We need the front end of a 40 mm servo motor: it mounts the motor and holds the fixed bearing. Millimetres from the mounting face, rearward positive.

- Machine: 30 H7 hole, 3 deep, then 22 clear; two M4 at radius 23, at 135° and 315°, heads 7 across.
- Bearing 8 x 19 x 6 from -1.5 to 4.5; its outer ring starts at 15.5 diameter. A DIN 472 19 x 1 ring follows it.
- A shaft ring ahead of the bearing, 13.6 across, is fitted from the front.
- Stator shell: 40 square, cut away round the M4 heads to 3.75 radius, face at 7.5, bore 35.5. Two M3 screws come from behind at radius 23, 45° and 225°, their tips at 3.
- Potted winding: 33.6 across back from 6.7; it reaches 5.7 at 32.4 across, sloping to 7.0 at 21.8.

The bearing brings 104 N radially and 39 N axially. The frame runs at 100 °C and is hosed (IP65), but for the shaft's exit. 20,000 a year.

Die-cast A380 suits 20,000 a year; the pilot, bearing seat and spigot are then turned.

The plate is a 40 mm square. Its M4 corners are 5 mm thick, with a 3.75 mm radius relief behind them that clears the 7 mm heads. The other two corners keep the full 7.5 mm, so the M3 screws get 4.5 mm of thread.

The 19.02 mm seat leaves a bonding gap round the bearing. Its shoulder narrows to 15 mm, which backs the outer ring and still lets the shaft ring in. A groove behind the bearing takes the bore ring. The pilot is 30 mm by 2.5 mm, and a 20 mm boss runs on to 4 mm.

A cored ring pocket, its floor at 2.5 mm, clears the winding by 3.2 mm endwise; its outer wall and the bearing's hub inside it clear by only 0.3 mm, and the step at 6.5 mm, where the spigot's bore ends, by 0.2 mm. The spigot, 35.47 mm by 1.5 mm, centres the shell; its 34 mm bore clears the winding's 33.6 mm. Liquid sealant in this joint, which isn't drawn, keeps the hose out. The boss has no lip seal, so the machine must keep water off the shaft's exit.

The model, in CadQuery:

```python
"""Front flange."""

from math import cos, radians, sin, tan
import cadquery as cq

FRAME, CORNER_R, EDGE_R = 40, 2, 1
BOLT_CIRCLE, MOUNT_HOLE = 46, 4.5  # two M4 on a 46 mm circle, the standard face of the 40 mm servo frame
RELIEF_R = 3.75  # clears the heads of the mounting screws
MOUNT_ANGLES, TIE_ANGLES = (135, 315), (45, 225)
DRAFT, CORE_DRAFT, CAST_R = 1, 2.5, 0.8
LEAD_IN = 0.3
M3 = (3, 0.5, 2.5, 3.4)
FRONT_BEARING = (8, 19, 6, 11.5, 15.5, 3.2)
FRONT_BEARING_AT = -1.5
SPIGOT_PLAY = 0.03
BOND_PLAY = 0.02  # the front bearing is bonded against its shoulder, so that no end float reaches the encoder
BORE_RING_D = 20
BORE_RING_T = 1
RING_PLAY = 0.1
FLANGE_T, EAR_T = 7.5, 5
PILOT_D, PILOT_H = 30, 2.5  # 30 h7, the standard pilot of the 40 mm servo frame
BOSS_D, BOSS_H = 20, 4
BOSS_BORE = 15  # room to fit the shaft's retaining ring; this version has no lip seal
FRONT_SPIGOT_D, FRONT_SPIGOT_H, SPIGOT_ID = 35.5, 1.5, 34
FRONT_HUB_D, FRONT_HUB_END, FRONT_POCKET_FLOOR, FRONT_POCKET_D = 23, 6.5, 2.5, 33.4


def polar(r, angle):
    return r * cos(radians(angle)), r * sin(radians(angle))


def circle_of(r, angles):
    return [polar(r, a) for a in angles]


def lean(height, draft=DRAFT):
    return height * tan(radians(draft))


MOUNT_HOLES, TIE_HOLES = circle_of(BOLT_CIRCLE / 2, MOUNT_ANGLES), circle_of(BOLT_CIRCLE / 2, TIE_ANGLES)


def turned(profile):
    """The solid that a profile of (radius, z) sweeps about z."""
    return cq.Workplane("XZ").polyline(profile).close().revolve(360, (0, 0, 0), (0, 1, 0))


def outline(corners):
    """A polygon of (x, y, corner radius)."""
    points = [(x, y) for x, y, _ in corners]
    sketch = cq.Sketch().polygon([*points, points[0]])
    for x, y, radius in corners:
        sketch = sketch.reset().vertices(cq.selectors.NearestToPointSelector((x, y, 0))).fillet(radius)
    return sketch.reset()


def frame_section(relieved, inset=0):
    """The square of the frame, relieved at the corners named."""
    half, wall = FRAME / 2 - inset, polar(BOLT_CIRCLE / 2, 45)[0] - RELIEF_R - inset
    corners = []
    for angle in (45, 135, 225, 315):
        if angle in relieved:
            shape = [(half, wall, EDGE_R - inset), (wall, wall, RELIEF_R + inset), (wall, half, EDGE_R - inset)]
        else:
            shape = [(half, half, CORNER_R - inset)]
        ux, uy = polar(1, angle - 45)
        corners += [(x * ux - y * uy, x * uy + y * ux, r) for x, y, r in shape]
    return outline(corners)


def drafted(relieved, start, end):
    """A length of a casting whose sides lean in from z = 0."""
    section = frame_section(relieved, lean(start))
    return cq.Workplane("XY", origin=(0, 0, start)).placeSketch(section).extrude(end - start, taper=DRAFT)


def flange_body():
    return drafted((), 0, EAR_T).union(drafted(MOUNT_ANGLES, EAR_T, FLANGE_T))


def flange_pocket():
    """The cored ring that takes the front end turns."""
    top, hub, wall = FLANGE_T + FRONT_SPIGOT_H + 1, FRONT_HUB_D / 2, FRONT_POCKET_D / 2
    slant = lean(top - FRONT_POCKET_FLOOR, CORE_DRAFT)
    ring = turned([(hub, top), (hub + slant, FRONT_POCKET_FLOOR), (wall - slant, FRONT_POCKET_FLOOR), (wall, top)])
    return ring.faces("<Z").edges().fillet(CAST_R)


c, seat, spigot, top = LEAD_IN, (FRONT_BEARING[1] + BOND_PLAY) / 2, (FRONT_SPIGOT_D - SPIGOT_PLAY) / 2, FLANGE_T + FRONT_SPIGOT_H
groove = FRONT_BEARING_AT + FRONT_BEARING[2]

# boss and pilot
boss = turned([(0, -BOSS_H), (BOSS_D / 2 - c, -BOSS_H), (BOSS_D / 2, c - BOSS_H), (BOSS_D / 2, -PILOT_H),
               (PILOT_D / 2 - c, -PILOT_H), (PILOT_D / 2, c - PILOT_H), (PILOT_D / 2, 0), (0, 0)])
# spigot for the shell
shell_spigot = turned([(0, FLANGE_T), (spigot, FLANGE_T), (spigot, top - c), (spigot - c, top), (0, top)])
# the boss's bore, bearing seat, hub face and the spigot's bore
bore = turned([(0, -BOSS_H), (BOSS_BORE / 2 + c, -BOSS_H), (BOSS_BORE / 2, c - BOSS_H), (BOSS_BORE / 2, FRONT_BEARING_AT), (seat, FRONT_BEARING_AT),
               (seat, FRONT_HUB_END - c), (seat + c, FRONT_HUB_END), (SPIGOT_ID / 2, FRONT_HUB_END), (SPIGOT_ID / 2, top), (0, top)])
ring_groove = cq.Workplane("XY", origin=(0, 0, groove)).circle(BORE_RING_D / 2).extrude(BORE_RING_T + RING_PLAY)
mount_holes = cq.Workplane("XY").pushPoints(MOUNT_HOLES).circle(MOUNT_HOLE / 2).extrude(FLANGE_T)
tie_holes = cq.Workplane("XY").pushPoints(TIE_HOLES).circle(M3[0] / 2).extrude(FLANGE_T)

result = (
    flange_body()
    .union(boss)
    .union(shell_spigot)
    .cut(flange_pocket())
    .cut(bore)
    .cut(ring_groove)
    .cut(mount_holes)
    .cut(tie_holes)
)
```
